- Drives a small home robot over carpet, hard floors and 12.7 mm door sills.
- Datum: the wheel's inner face, on the axis; distances run outward in mm.
- Axle height above the floor: 65.6.
- Shaft: 10 across with two flats 8 apart, up to 9. A steel nipple 6.5 across goes on to 11.5, tapped M4 for a screw with a 9 mm washer.
- Inboard: a felt washer 21 across reaches 0; the fixed nose behind it is 22 across and ends at −2.5. The body's side stands at −4, and a bumper at −0.8 in front of the axle.
- Cover: a disc 83.8 across and 1.8 thick, seated at 9.2. Its middle is a dome over hub and screw, 32.7 across inside at the seat and hollow up to 15.2 on the axis. Its three legs are 9 wide, at radius 33 to 34.1, with 0.8 barbs that catch at 0.
- Load: 1 N m of drive; 110 N when it drops off a sill.
- Carpet fibre must stay out of the bearing.
- 4,000 pieces a year.

With a plain rim, climbing the sill would need a grip of 0.73. Teeth hook over the edge instead. There are 27, standing 12 mm proud of the rim and up to 3.6 mm thick. One tooth taking the full drive sees 15 N × 12 mm / 17 mm³ = 11 MPa. PA6 bears that and the knocks.

The socket is 0.08 mm tighter than the shaft and presses on the two flats over 9.5 mm. At 1 N m the mean pressure there is about 9 MPa. The washer seats on the steel nipple, so the end screw stays tight if the nylon creeps.

Behind the web, a skirt 3 mm deep runs round the fixed nose. Together with the felt, which the hub squeezes by 0.5 mm, it keeps fibre out. The rim stands back 1.5 mm from the inner face to clear the bumper.

The mould is gated in the centre so that the wheel shrinks round. The screw hole is then drilled through the gate.

The part in build123d (millimetres):

```python
"""Wheel."""

from math import radians, tan
from build123d import *

DRAFT = 1.5
LEAN = tan(radians(DRAFT))
LEAD_IN = 0.4
TEETH, WHEEL_R, RIM_R, CAP_R = 27, 66, 54, 42
TOOTH_T, TIP_W = 3.6, 2.5
WHEEL_X, WHEEL_W, TOOTH_W, WHEEL_WALL = 186, 11.5, 10.5, 2.5  # inner face; widths from there
RIM_IN = 1.5  # rim and teeth stand back from the inner face, clear of the bumper
CAP_SEAT = 9.2
LEG_R = 33
LEG_T = 1.1
LEG_W = 9
HUB_R, LABYRINTH_R, LABYRINTH_H, WHEEL_SCREW_HOLE, HUB_PRESS = 7.5, 12.5, 3, 6.6, 0.08
STUB_END = 195
STUB_D = 10
STUB_FLATS = 8


def outline(corners, inset=0.0, plane=Plane.XY):
    """A counter-clockwise polygon of (u, v, corner radius), drawn smaller by inset."""
    moved = []
    for before, here, after in zip(corners[-1:] + corners[:-1], corners, corners[1:] + corners[:1]):
        a, b = (Vector(*here[:2]) - Vector(*before[:2])).normalized(), (Vector(*after[:2]) - Vector(*here[:2])).normalized()
        inward = Vector(-a.Y - b.Y, a.X + b.X) / (1 + a.dot(b))
        convex = 1 if a.cross(b).Z > 0 else -1
        moved.append((Vector(*here[:2]) + inward * inset, max(here[2] - convex * inset, 0.3) if here[2] else 0))
    with BuildSketch(plane) as sketch:
        Polygon(*[at for at, _ in moved], align=None)
        for at, radius in moved:
            if radius:
                fillet(sketch.vertices().sort_by_distance(at)[0], radius)
    return sketch.sketch


def drafted(corners, z0, z1, inset=0.0, widest=None, lean=LEAN):
    """The outline as a prism that narrows away from the height at which it is widest."""
    widest = z0 if widest is None else widest
    with BuildPart() as prism:
        loft([outline(corners, inset + lean * abs(z - widest), Plane.XY.offset(z)) for z in (z0, z1)], ruled=True)
    return prism.part


def rectangle(x0, x1, y0, y1, r=0):
    return [(x0, y0, r), (x1, y0, r), (x1, y1, r), (x0, y1, r)]


def turned(profile):
    """A solid of revolution about Z from (r, z) or (r, z, corner radius)."""
    with BuildPart() as solid:
        revolve(outline([(*p, 0)[:3] for p in profile], plane=Plane.XZ), Axis.Z)
    return solid.part


w, face = WHEEL_WALL, WHEEL_W
with BuildPart() as tooth:
    sections = [Plane.XY.offset(z) * Pos(RIM_R - 1.5 + (WHEEL_R - RIM_R + 1.5) / 2, 0) * outline(
        [(-(WHEEL_R - RIM_R + 1.5) / 2, -TOOTH_T / 2, 0), ((WHEEL_R - RIM_R + 1.5) / 2, -TOOTH_T / 2, TOOTH_T / 2 - 0.1),
         ((WHEEL_R - RIM_R + 1.5) / 2, TOOTH_T / 2, TOOTH_T / 2 - 0.1), (-(WHEEL_R - RIM_R + 1.5) / 2, TOOTH_T / 2, 0)], LEAN * (TOOTH_W - z)) for z in (RIM_IN, TOOTH_W)]
    loft(sections, ruled=True)
    split(bisect_by=Plane((RIM_R + 0.5, 0, RIM_IN), x_dir=(0, 1, 0), z_dir=(TIP_W + RIM_IN - TOOTH_W, 0, WHEEL_R - RIM_R - 0.5)), keep=Keep.TOP)
with BuildPart() as wheel:
    add(turned([(0, -0.5), (HUB_R, -0.5), (HUB_R + 0.1, 0), (LABYRINTH_R, 0), (LABYRINTH_R + 0.1, -LABYRINTH_H), (LABYRINTH_R + 1.5, -LABYRINTH_H), (LABYRINTH_R + 1.6, 0),
                (CAP_R + 1, 0), (CAP_R + 2, face - w), (RIM_R - w - 0.3, face - w), (RIM_R - w, RIM_IN), (RIM_R - 0.3, RIM_IN), (RIM_R, TOOTH_W), (RIM_R - 0.3, face),
                (CAP_R + 0.3, face), (CAP_R + 0.1, CAP_SEAT), (CAP_R - 1.3, CAP_SEAT), (CAP_R - 1.7, w), (HUB_R + 0.2, w), (HUB_R, face), (0, face)]))
    with PolarLocations(0, TEETH):
        add(tooth.part)
    with PolarLocations(0, 6, start_angle=30):  # ribs under the cap
        add(drafted(rectangle(HUB_R - 1, CAP_R - 0.5, -0.9, 0.9), w - 0.5, CAP_SEAT - 1.5))
    with PolarLocations(LEG_R + LEG_T / 2 - 0.5, 3):
        Box(LEG_T + 1.3, LEG_W + 0.6, 3 * w, mode=Mode.SUBTRACT)
    with BuildSketch(Plane.XY.offset(-0.5)):  # socket, pressed on the shaft's two flats
        Circle((STUB_D - HUB_PRESS) / 2)
        Rectangle(2 * STUB_D, STUB_FLATS - HUB_PRESS, mode=Mode.INTERSECT)
    extrude(amount=STUB_END - WHEEL_X + 0.5, mode=Mode.SUBTRACT)
    chamfer(wheel.faces().filter_by(Plane.XY).filter_by(lambda f: abs(f.center().Z + 0.5) < 0.01)[0].inner_wires()[0].edges(), LEAD_IN)
    with Locations((0, 0, face)):
        Hole(WHEEL_SCREW_HOLE / 2)

result = wheel.part
```
